A light spring round an M8 bolt lifts the upper jaw of a connector. The jaw rocks, so the bolt passes through it in a long slot, and the spring would catch in that slot. This part lies between the two.

- Spring: 10 mm outside, 0.8 mm wire, about 10 N at most.
- Jaw: a well 13.2 mm wide, with a concave roof of 23.8 mm radius about the rocking axis. The slot in the roof is 8.5 mm wide and about 21 mm long, across that axis.
- The jaw rocks 12 degrees one way and 21 the other, while this part stays on the bolt.
- With the jaws shut, the roof is 2.5 mm above the end of the sleeve that the spring stands in.
- The part must not conduct. 300,000 a year, outdoors.

The spring overlaps the slot by only 0.75 mm a side, too little to slide on. A block 12.8 mm wide bridges the slot with about 2 mm on each edge and still clears the well.

Its top is a cylinder of 21 mm radius, a little tighter than the roof's 23.8. It therefore touches near the bolt, and its ends cannot dig in as the jaw rocks over it. The straight sides keep it square in the well.

It is 2 mm thick at the crown, which leaves 0.5 mm above the sleeve when the jaws are shut. The 8.5 mm bore slides freely on the bolt.

With 10 N to carry, strength is no issue. PA6-GF30 insulates and moulds cheaply in one draw from the flat face.

The part in build123d (millimetres):

```python
"""Spring seat."""

from build123d import *

DRAFT = 0.5
THROUGH = 40
SEAT_R = 1
BOLT_HOLE = 8.5
SHOE, SHOE_T, SHOE_R = (13.6, 12.8), 2, 21  # the spring's seat, which bridges the bolt's slot

with BuildPart() as shoe:
    with BuildSketch():
        RectangleRounded(*SHOE, SEAT_R)
        Circle(BOLT_HOLE / 2, mode=Mode.SUBTRACT)
    extrude(amount=2 * SHOE_T, taper=2 * DRAFT)
    with Locations((0, 0, SHOE_T - SHOE_R)):  # crowned a little more than the well's roof
        Cylinder(SHOE_R, THROUGH, rotation=(90, 0, 0), mode=Mode.INTERSECT)

result = shoe.part
```
